The sheet covers on the treadmill's base housings need something to be screwed to. Design the piece that sits under a cover's top flange and takes two of its screws.

Take the outer face of the housing's 3 mm side wall as datum. The cover's flange is 2 mm sheet and lies square to that wall. Its two M6 screws stand 20 mm out from the datum and 340 mm apart. The piece must support the flange from below, flush against it, and be held by the wall alone. The straight stretch available along the wall is 450 mm, and the cover's front is 95 mm out.

Only the cover's weight and the screws' pull act on it, but the covers come off at every service, so the threads must last. 200 a year.

Threads that are used at each service want solid steel, and the 3 mm wall is both too thin and in the wrong plane. A flat strip standing out from the wall gives the flange a seat and the screws their depth.

It is 8 mm S235, 380 x 40 mm, cut by laser. Eight millimetres gives an M6 screw more than one diameter of thread. The 40 mm width puts the screws on its centre line, 20 mm from the wall, and 380 mm leaves 20 mm beyond each hole.

One long edge is welded to the wall. The holes are drilled and tapped after welding, so that heat does not shift the 340 mm pitch, and the threads are kept free of powder.

CAD program (build123d, mm):

```python
"""Cover rail, about the middle of its underside. The wall's outer face lies along one long edge, 20 from the origin; z points up to the cover's flange."""

from build123d import *

COVER_RAIL = (40, 8)
COVER_RAIL_L = 380
COVER_SCREW_PITCH = 340
SIDES = (-1, 1)
UP = (0, 0, 1)


def holes(points, d, depth, way=UP):
    """Holes that start at points in a face which looks along way."""
    for p in points:
        with Locations(Plane(p, z_dir=way)):
            Cylinder(d / 2, depth, align=(Align.CENTER, Align.CENTER, Align.MAX), mode=Mode.SUBTRACT)


with BuildPart() as p:
    with BuildSketch():
        Rectangle(COVER_RAIL_L, COVER_RAIL[0])
    extrude(amount=COVER_RAIL[1])
    holes([(s * COVER_SCREW_PITCH / 2, 0, COVER_RAIL[1]) for s in SIDES], 6, COVER_RAIL[1])

result = p.part
```
